- Bracket that hangs a robot's wrist on the end of its forearm.
- Datum: pivot axis and middle plane; x points to the hand.
- Forearm eye: nose radius 14.5, with spacers to ±14. Axle Ø10; the clamped stack is 40 wide.
- Rope disc on the near side, against the face at 20, with two M4 threads on radius 22, 20° either side of straight down. It keeps the wrist level, and that level must be adjustable.
- Wrist barrel: Ø44, end face at x 28, bore Ø40; four M3 threads on Ø33, 30° either side of vertical, screwed from the pivot side.
- Circuit board in the barrel: M2 screws 15.5 either side of centre.
- A 3.2 mm cable enters; its plug needs Ø10. The cable must be gripped.
- Load: 80 N at x 155.
- 20 yearly.

An up or down push puts 80 × 0.155 = 12.4 N·m between bracket and disc, and the joint must still be adjustable. So the near arm has a lobe with two arc slots of ±8°. Two M4 screws with about 3,000 N each hold 2 × 3,000 × 0.15 × 0.022 = 20 N·m by friction.

The bracket is one milled piece of 6061, black anodised. Two arms 6 mm thick stand 28 mm apart and fill the 40 mm stack. The web starts at x 17, 2.5 mm clear of the eye's nose. It is only 17 mm high, so the barrel's screws can be reached above and below it.

A Ø44 flange, 4 mm thick, meets the barrel. Two raised pads, 3.5 mm high, centre its bore and carry the board's screws.

The plug passes a Ø10 hole through the web. A 5 mm split grommet then closes the hole and grips the cable.

The model, in FreeCAD:

```python
"""Wrist holder. From the pivot axis and the middle plane, x points to the hand, y straight down and z to the near side."""

from math import acos, atan2, cos, hypot, pi, radians, sin

import FreeCAD as App
import Part
from FreeCAD import Vector

LEAD_IN = 0.4
B6900 = (10, 22, 6)
AXLE_END = 20
CABLE_WAY, CABLE_GROMMET = 10, 5  # the wrist cable's plug passes the hole; a split grommet goes in after it
SLOT_TURN, SLOT_BOSS = 8, 4.5  # degrees to either side, and the radius of the rope disc's metal round each screw; the lobe's is 1 mm more
WRIST_SCREW_R = 22
WRIST_SCREW_WAYS = (70, 110)
HOLDER_R, HOLDER_Z, HOLDER_FLANGE, HOLDER_END, HOLDER_PILOT = 14, 14, 24, 28, 3.5
HOLDER_WEB = 17  # its grommet grips the wrist cable behind the plug
BARREL_D = 44
BARREL_BORE = 40
BARREL_PCD = 33
WRIST_BOARD_SCREW = 15.5


def polar(r, angle):
    return r * cos(radians(angle)), r * sin(radians(angle))


def holes(d, at, way, depth):
    return [Part.makeCylinder(d / 2, depth, Vector(*p), way) for p in at]


PITCH = {2: 0.4, 3: 0.5, 4: 0.7, 5: 0.8, 6: 1}
CLEAR = {2: 2.4, 3: 3.4, 4: 4.5, 5: 5.5}
DOWN = Vector(0, 0, -1)
PLUS_X = Vector(1, 0, 0)
MINUS_X = Vector(-1, 0, 0)
HOLDER_AXLE = holes(B6900[0], [(0, 0, AXLE_END)], DOWN, 2 * AXLE_END)
HOLDER_AXLE.append(Part.makeCone(B6900[0] / 2 + LEAD_IN, B6900[0] / 2 - 0.1, LEAD_IN + 0.1, Vector(0, 0, AXLE_END), DOWN))
BARREL_TAPS = [polar(BARREL_PCD / 2, a) for a in (30, 150, 210, 330)]
HOLDER_SCREWS = holes(CLEAR[3], [(HOLDER_END, x, y) for x, y in BARREL_TAPS], MINUS_X, HOLDER_END - HOLDER_FLANGE)
HOLDER_PLUG_WAY = holes(13, [(HOLDER_END, 0, 0)], MINUS_X, HOLDER_END - HOLDER_WEB - CABLE_GROMMET)
HOLDER_PLUG_WAY += holes(CABLE_WAY, [(HOLDER_END, 0, 0)], MINUS_X, HOLDER_END - HOLDER_WEB)
board_screws = [(HOLDER_END + HOLDER_PILOT, 0, s * WRIST_BOARD_SCREW) for s in (1, -1)]
HOLDER_BOARD_TAPS = holes(2, board_screws, MINUS_X, 5.2)
HOLDER_BOARD_TAPS += holes(2 - PITCH[2], board_screws, MINUS_X, 5.2 + 3 * PITCH[2])


def outline(circles, z):
    """The face round circles (x, y, radius) taken anticlockwise; radius 0 is a sharp corner."""
    following = circles[1:] + circles[:1]
    outs = [
        atan2(y1 - y0, x1 - x0) - acos((r0 - r1) / hypot(x1 - x0, y1 - y0))
        for (x0, y0, r0), (x1, y1, r1) in zip(circles, following)
    ]

    def point(circle, angle):
        x, y, r = circle
        return Vector(x + r * cos(angle), y + r * sin(angle), z)

    edges = []
    for i, circle in enumerate(circles):
        start, end = outs[i - 1], outs[i]
        if circle[2] > 0:
            middle = start + (end - start) % (2 * pi) / 2
            edges.append(Part.Arc(point(circle, start), point(circle, middle), point(circle, end)).toShape())
        edges.append(Part.LineSegment(point(circle, end), point(following[i], end)).toShape())
    return Part.Face(Part.Wire(edges))


def arc_slot(r, width, start, span, z):
    inner, outer = r - width / 2, r + width / 2
    middle, end = start + span / 2, start + span

    def point(radius, angle):
        return Vector(*polar(radius, angle), z)

    start_tip = point(r, start) + Vector(*polar(width / 2, start - 90), 0)
    end_tip = point(r, end) + Vector(*polar(width / 2, end + 90), 0)
    arcs = [
        Part.Arc(point(outer, start), point(outer, middle), point(outer, end)),
        Part.Arc(point(outer, end), end_tip, point(inner, end)),
        Part.Arc(point(inner, end), point(inner, middle), point(inner, start)),
        Part.Arc(point(inner, start), start_tip, point(outer, start)),
    ]
    return Part.Face(Part.Wire([arc.toShape() for arc in arcs]))


def clamp_slots(r, ways, z, depth):
    """Arc slots for M4 screws."""
    return [arc_slot(r, CLEAR[4], way - SLOT_TURN, 2 * SLOT_TURN, z).extrude(Vector(0, 0, depth)) for way in ways]


pad, web = WRIST_BOARD_SCREW - 3.5, 8.5
profile = [(0, 0, HOLDER_R), (HOLDER_WEB, -web, 0), (HOLDER_FLANGE, -web, 0), (HOLDER_FLANGE, web, 0), (HOLDER_WEB, web, 0)]
arms = outline(profile, -AXLE_END).extrude(Vector(0, 0, 2 * AXLE_END))
gap = Part.makeBox(HOLDER_WEB + 2 * HOLDER_R, 4 * HOLDER_R, 2 * HOLDER_Z, Vector(-2 * HOLDER_R, -2 * HOLDER_R, -HOLDER_Z))
arms = arms.cut(gap)

first, last = WRIST_SCREW_WAYS  # the near arm has a lobe with two slots for the wrist disc
lobe = [(*polar(WRIST_SCREW_R, way), SLOT_BOSS + 1) for way in (first - SLOT_TURN, (first + last) / 2, last + SLOT_TURN)]
near_arm = outline([(0, 0, HOLDER_R)] + lobe, HOLDER_Z).extrude(Vector(0, 0, AXLE_END - HOLDER_Z))
slots = clamp_slots(WRIST_SCREW_R, WRIST_SCREW_WAYS, HOLDER_Z, AXLE_END - HOLDER_Z)

flange = Part.makeCylinder(BARREL_D / 2, HOLDER_END - HOLDER_FLANGE, Vector(HOLDER_FLANGE, 0, 0), PLUS_X)

# two pads centre the barrel and carry the board
pads = Part.makeCylinder(BARREL_BORE / 2 - 0.03, HOLDER_PILOT, Vector(HOLDER_END, 0, 0), PLUS_X)
pads = pads.cut(Part.makeBox(HOLDER_PILOT, BARREL_BORE, 2 * pad, Vector(HOLDER_END, -BARREL_BORE / 2, -pad)))

part = arms.multiFuse([near_arm, flange] + pads.Solids).removeSplitter()
for tool in slots + HOLDER_AXLE + HOLDER_SCREWS + HOLDER_PLUG_WAY + HOLDER_BOARD_TAPS:
    part = part.cut(tool)

result = part.removeSplitter()
Part.show(result)
```
